This piece carries the traction battery across the legs of a reach truck, and the truck needs its weight: it must bring at least 155 kg as ballast. 200 a year.

Datum: middle of the truck, front face of the bulkhead, top of the leg channels. The channels support it from x = 550.6 to 614.1 on each side, and the body's side panels stand at x = ±614.1. Two bay walls, 19 mm thick, stand on its ends just inside those panels.

The battery weighs 290 kg. Two M12 screws at x = ±450, y = 318.6 hold it and reach 20 mm below its feet. A removable front cover, 3 mm thick, must be able to stand on the tray at y = 344.6 to 347.6. Above z = 60 the room belongs to the battery and the switchgear over it. Underneath, between the channels, the reach carriage runs in and out with its sides reaching up to z = -8, and a tray for its hoses is welded to the underside.

Strength hardly matters here. Battery and tray together, 465 kg spread over the 1,101 mm between the channels, bend a 50.8 mm plate with about 4 MPa. The ballast decides, so I use one solid slab of S235, the cheapest way to put steel in that place: 1,228 x 357 x 50.8 mm weigh 175 kg.

It fills the width between the side panels and is welded to channels, bulkhead and bay walls. Towards the front it runs to y = 356.6. That leaves a ledge of 12 mm ahead of the bay walls, on which the cover stands while its screws go in.

The two M12 threads are blind, 28 mm deep for 20 mm of screw, so nothing comes out underneath. The rest stays a plain rectangle cut from plate, with no pockets, since each one would take ballast away.

CAD program (build123d, mm):

```python
"""Battery tray."""

import math
from functools import cache
from build123d import *

T16 = 15.88
T25 = 25.4
T51 = 50.8
HALF = 630
INSIDE = HALF - T16
BULKHEAD_Y = 290
BAY_FRONT = 660
BAY_Y = BULKHEAD_Y + T25
COVER_LEDGE = 12
BATTERY_BOLTS = [(x, 634) for x in (-450, 450)]
CUT = Mode.SUBTRACT
PLANES = {"x": Plane.YZ, "y": Plane.XZ, "z": Plane.XY}
WAYS = {"x": Vector(1, 0, 0), "y": Vector(0, 1, 0), "z": Vector(0, 0, 1)}


def moved(points, by):
    return [(p[0] + by[0], p[1] + by[1], *p[2:]) for p in points]


def corners(u0, u1, v0, v1, r=0):
    return [(u0, v0, r), (u1, v0, r), (u1, v1, r), (u0, v1, r)]


def outline(points):
    """A closed sketch through (u, v) or (u, v, corner radius)."""
    at, runs = [Vector(p[0], p[1]) for p in points], []
    for k, p in enumerate(points):
        if len(p) < 3 or not p[2]:
            runs.append([at[k]])
            continue
        back, on = (at[k - 1] - at[k]).normalized(), (at[(k + 1) % len(at)] - at[k]).normalized()
        half = math.acos(back.dot(on)) / 2
        runs.append([at[k] + back * (p[2] / math.tan(half)), at[k] + (back + on).normalized() * (p[2] / math.sin(half) - p[2]), at[k] + on * (p[2] / math.tan(half))])
    edges = []
    for run, following in zip(runs, runs[1:] + runs[:1]):
        if len(run) == 3:
            edges.append(Edge.make_three_point_arc(*run))
        if (following[0] - run[-1]).length > 1e-6:
            edges.append(Edge.make_line(run[-1], following[0]))
    return Face(Wire(edges))


def station(axis, level):
    """The sketch plane across an axis: (y, z) for x, (x, z) for y, (x, y) for z."""
    return PLANES[axis].offset(-level if axis == "y" else level)


def plate(axis, shape, start, end, mode=Mode.ADD, frame=Location()):
    """Extrudes a sketch, or the outline through a list of points, along an axis."""
    face = outline(shape) if isinstance(shape, list) else shape
    way = (Location((0, 0, 0), frame.orientation) * Pos(WAYS[axis])).position
    extrude(frame * (station(axis, start) * face), end - start, dir=way, mode=mode)


def block(x0, x1, y0, y1, z0, z1, r=0, mode=Mode.ADD, frame=Location()):
    plate("z", corners(x0, x1, y0, y1, r), z0, z1, mode, frame)


def rounds(axis, d, centres, start, end, mode=Mode.ADD, frame=Location()):
    with Locations(*[frame * Location(station(axis, (start + end) / 2)) * Pos(u, v) for u, v in centres]):
        Cylinder(d / 2, abs(end - start), mode=mode)


def holes(axis, d, centres, start, end, frame=Location()):
    rounds(axis, d, centres, start, end, CUT, frame)


@cache
def make_battery_tray():  # the front cover stands on its edge
    with BuildPart() as tray:
        block(-INSIDE, INSIDE, 0, BAY_FRONT + COVER_LEDGE - BAY_Y, 0, T51)
        holes("z", 12, moved(BATTERY_BOLTS, (0, -BAY_Y)), T51 - 28, T51)
    return tray.part


result = make_battery_tray()
```
